Shoulder armour for a toy robot, fixed to the upper arm and turning with it. Datum: the shoulder axis is x, pointing outward from the arm's seam; z is up.

- Upper arm: a barrel about 38 mm across, x = -13.8 to 13.6. Two 4.06 mm holes in its top, at x = 0 and y = -6.5 and 6.5, lie across the seam.
- Launcher: a 22 mm tube along y at x = -19.3, z = 46. Its plate ends at x = -14.1. The arm swings past both.
- A screw and a 27 mm disc are fitted to the barrel's outer end from +x after the armour is on.
- The right arm is the left one turned half a turn about z. One piece should serve both.
- Outward limit: x = 54.
- Children lift the toy by it: 7 N at the outer edge.
- 200,000 a year.

One piece serves both arms if front and back are alike, so the armour is symmetric about y = 0. It is a 1.6 mm shell of ABS, injection moulded, open below for the core and open outward so that screw and disc can still go in. The mould opens upward, so on the roof's slopes the lower ends of the raised panels and bars lean inward by almost 2 degrees from the vertical. That takes 47 degrees from the slope's normal: at 30 degrees the panels' ends would overhang by 0.2 mm, and at 20 degrees, which suits the bars' other sides, the bars' ends by 0.3 mm.

The launcher tube sets the roof. At the inner edge, its underside is about 40 mm from the shoulder axis. A flat roof at z = 36.5 right across would swing its corners into it. So the roof slopes down from y = 11 on each side, which keeps every corner there within 38.6 mm. The inner wall stands at x = -11, clear of the launcher's plate.

Two hollow pegs are cemented in the barrel's holes and also tie its two halves together. Ribs shaped to the barrel carry the shell and are cemented too. With 7 N at x = 38, the shell pries about the ribs' inner end, 8.2 mm from the pegs: 7 x 46/8.2 = 39 N, shared by both pegs.

The part in CadQuery (millimetres):

```python
"""Wing."""

import math
import cadquery as cq

WALL = 1.6
CEMENT = 0.06  # play of cemented fits
PEG_D, PEG_GRIP = 4, 3
X = cq.Vector(1, 0, 0)
Z = cq.Vector(0, 0, 1)
FRONT, SIDE, PLAN = (cq.Plane.named(name) for name in ("XZ", "YZ", "XY"))  # outlines in (x, z) rising to -y, in (y, z) rising to +x, in (x, y) rising to +z
SIDES = (1, -1)  # signs of the two mirrored sides
BARREL = [(0, -13.8), (18.8, -13.8, 6), (19.3, 0), (18.6, 13.6, 5), (0, 13.6)]
WING_PEGS = (-6.5, 6.5)
WING_FOOT = -6


def contour(wp, outline):
    """A closed wire through corners (u, v) or (u, v, radius), the first one sharp."""
    corners = [cq.Vector(*p[:2]) for p in outline]
    wp = wp.moveTo(corners[0].x, corners[0].y)
    for k in range(1, len(corners)):
        p = corners[k]
        r = outline[k][2] if len(outline[k]) > 2 else 0
        if not r:
            wp = wp.lineTo(p.x, p.y)
            continue
        a, b = (corners[k - 1] - p).normalized(), (corners[(k + 1) % len(corners)] - p).normalized()
        half = a.getAngle(b) / 2
        start, end = p + a * (r / math.tan(half)), p + b * (r / math.tan(half))
        middle = p + (a + b).normalized() * (r / math.sin(half) - r)
        wp = wp.lineTo(start.x, start.y).threePointArc((middle.x, middle.y), (end.x, end.y))
    return wp.close()


def shrunk(outline, by, axis=False):
    """The outline moved inward; with axis, an edge on u = 0 stays."""
    corners = [cq.Vector(*p[:2]) for p in outline]
    edges = list(zip(corners, corners[1:] + corners[:1]))
    hand = math.copysign(1, sum(a.cross(b).z for a, b in edges))
    lines = [(Z.cross(b - a).normalized() * hand, 0 if axis and a.x == b.x == 0 else by) for a, b in edges]
    moved = []
    for k, p in enumerate(corners):
        (m, s), (n, t) = lines[k - 1], lines[k]
        turn = m.cross(n).z
        u, v = p.x + (s * n.y - t * m.y) / turn, p.y + (t * m.x - s * n.x) / turn
        radius = outline[k][2] if len(outline[k]) > 2 else 0
        moved.append((round(u, 9), round(v, 9), radius and radius - by * math.copysign(1, turn * hand)))
    return moved


def oblong(u0, u1, v0, v1):
    return [(u0, v0), (u1, v0), (u1, v1), (u0, v1)]


def pad(plane, outline, start, end, draft=0.0):
    """The outline extruded from start to end above the plane, narrowing by the draft."""
    first = contour(cq.Workplane(plane).workplane(offset=start), outline)
    if not draft:
        return first.extrude(end - start)
    last = shrunk(outline, (end - start) * math.tan(math.radians(draft)))
    return contour(first.workplane(offset=end - start), last).loft(ruled=True)


def spun(plane, profile, seam=37):
    """The profile (radius, height) revolved about the plane's normal."""
    turned = plane.rotated((0, 0, seam))
    section = cq.Plane(plane.origin, turned.xDir, -turned.yDir)
    return contour(cq.Workplane(section), profile).revolve(360, (0, 0), (0, 1))


def stud(at, d, high):
    """A rivet head or blunt spike, rooted 1 mm under its foot."""
    tip = min(d / 5, 0.8)
    return spun(cq.Plane(at, X, Z), [(0, -1), (d / 2, -1), (d / 2 - 0.05, 0), (tip + (d / 5 if high < d / 2 else 0), high, tip), (0, high)])


def peg(at, length, d=PEG_D):
    """A downward peg whose shoulder bears at the place, on a stem that runs back by length."""
    grip = [(d / 2, 0), (d / 2, PEG_GRIP - 0.4), (d / 2 - 0.4, PEG_GRIP)]
    return spun(cq.Plane(at, X, -Z), [(0, -length), (d / 2 + 0.6 + length / 100, -length), (d / 2 + 0.6, 0), *grip, (0, PEG_GRIP)])


def peg_core(at, length, d=PEG_D):
    """A cored hole that narrows by half a degree a side."""
    deep, end_d = length + PEG_GRIP, d - 2.3
    return cq.Workplane(obj=cq.Solid.makeCone((end_d + deep / 52) / 2, end_d / 2, deep, at - Z * (PEG_GRIP + 0.1), Z))


def wing_body(inset=0.0):
    """The convex body behind faces (point, outward normal), mirrored. A face marked "open" gets no wall."""
    faces = [((0, 0, 36.5), (0.03, 0, 1)), ((27, 0, 35.7), (0.5, 0, 1)), ((0, 11, 36.5), (0.09, 1, 1)), ((0, 23.5, 21), (0.03, 1, 0.2)), ((20, 23, 21), (0.25, 1, 0.2))]
    faces += [((-11, 0, 20), (-1, 0, 0.03)), ((38, 0, 29), (1, 0, 0.05), "open"), ((0, 0, WING_FOOT), (0, 0, -1), "open")]
    body = cq.Workplane("XY").box(200, 200, 200)
    for point, normal, *is_open in faces:
        for s in SIDES[: 1 + bool(normal[1])]:
            way = cq.Vector(normal[0], s * normal[1], normal[2]).normalized()
            at = cq.Vector(point[0], s * point[1], point[2]) - way * (-3 if is_open and inset > 0 else inset)
            plane = cq.Plane(at, cq.Vector(way.z, 0, -way.x), way)
            body = body.cut(cq.Workplane(plane).box(600, 600, 600, centered=(True, True, False)))
    return body


def wing_skin():
    skin = wing_body()
    for x in (1, 19):
        roof = cq.Plane(cq.Vector(x, 0, 36.5 - 0.03 * x), cq.Vector(1, 0, -0.03), cq.Vector(0.03, 0, 1))
        skin = skin.union(pad(roof, oblong(-6.5, 6.5, -6.5, 6.5), -0.5, 0.7, 25))
        skin = skin.union(stud(roof.origin + Z * 0.8, 6.4, 4))
        for s in SIDES:
            skin = skin.union(pad(roof, oblong(-4.5, 4.5, s * 7.3, s * 8.7), -0.5, 0.5, 15))  # bars beside the spike
    skin = skin.cut(pad(roof, oblong(-9.4, -8.6, -13, 13), -0.3, 1, -10))  # seam between the spikes

    for s in SIDES:
        bevel = cq.Plane(cq.Vector(0, s * 11, 36.5), cq.Vector(1, -s * 0.06, -0.03), cq.Vector(0.09, s, 1))
        panel = [(8, s * 3), (29, s * 3), (29, s * 9), (20, s * 9), (17, s * 12), (12, s * 12)]
        skin = skin.union(pad(bevel, panel, -0.5, 0.6, 47))  # steep enough for its lower ends to leave the mould upward
        for u in (-5, -1.5, 2):  # their lower ends lean like the panel's, the other sides less
            foot = contour(cq.Workplane(bevel).workplane(offset=-0.5), oblong(u, u + 1.6, s * 13, s * 5))
            bar = contour(foot.workplane(offset=1.1), oblong(u + 0.4, u + 1.2, s * 11.82, s * 5.4)).loft(ruled=True)
            skin = skin.union(bar)
        for u in (-6, -3, 0, 3, 6):  # rivets
            skin = skin.union(stud(bevel.toWorldCoords((u, s * 2.4)) + Z * 0.25, 1.4, 0.5))

        def on_skirt(x, z):
            return cq.Vector(x, s * (23.5 - 0.03 * x - 0.2 * (z - 21) + 0.02), z)

        drop = cq.Vector(0, s * 0.08, -2.8)
        for x0, z0, x1, z1 in ((9.5, 20, 13.5, 16), (5, 20, 10.5, 14.5), (0.5, 20, 8, 12.5), (-4, 20, 6, 10), (-8.5, 20, 4.5, 7), (-8.5, 15.5, 3, 4), (-8.5, 11, 1.5, 1), (-8.5, 6.5, -0.5, -1.5)):
            a, b = on_skirt(x0, z0), on_skirt(x1, z1)
            outline = cq.Wire.makePolygon([a, b, b + drop, a + drop], close=True)
            skin = skin.cut(cq.Workplane(obj=cq.Solid.extrudeLinear(outline, [], cq.Vector(0, s * 2, 0))))  # slanting louvres
    return skin


wing = wing_skin().cut(wing_body(WALL))
wing = wing.cut(pad(FRONT, [(2, -8), (9, 6), (34, 17), (40, 33), (45, 33), (45, -8)], -35, 35))
wing = wing.cut(pad(SIDE, [(-21, -12), (-19.6, 19.6, 18), (19.6, 19.6, 18), (21, -12)], -14, -8.2))  # arch over the shoulder

# saddle ribs, cemented to the shoulder
rib_room = (
    wing_body(WALL / 2)
    .cut(spun(SIDE, shrunk(BARREL, -2 * CEMENT, axis=True)))
    .cut(pad(PLAN, oblong(-14, -8.2, -20, 20), 0, 19.6))
)
for outline in (oblong(-0.55, 0.55, -13, 13), *[oblong(-12, 8, y - 0.55, y + 0.55) for y in WING_PEGS]):
    wing = wing.union(pad(PLAN, outline, 13, 37, -0.55).intersect(rib_room))

for y in WING_PEGS:
    wing = wing.union(peg(cq.Vector(0, y, 19), 16.7))
for y in WING_PEGS:
    wing = wing.cut(peg_core(cq.Vector(0, y, 19), 15.8))

result = wing
```
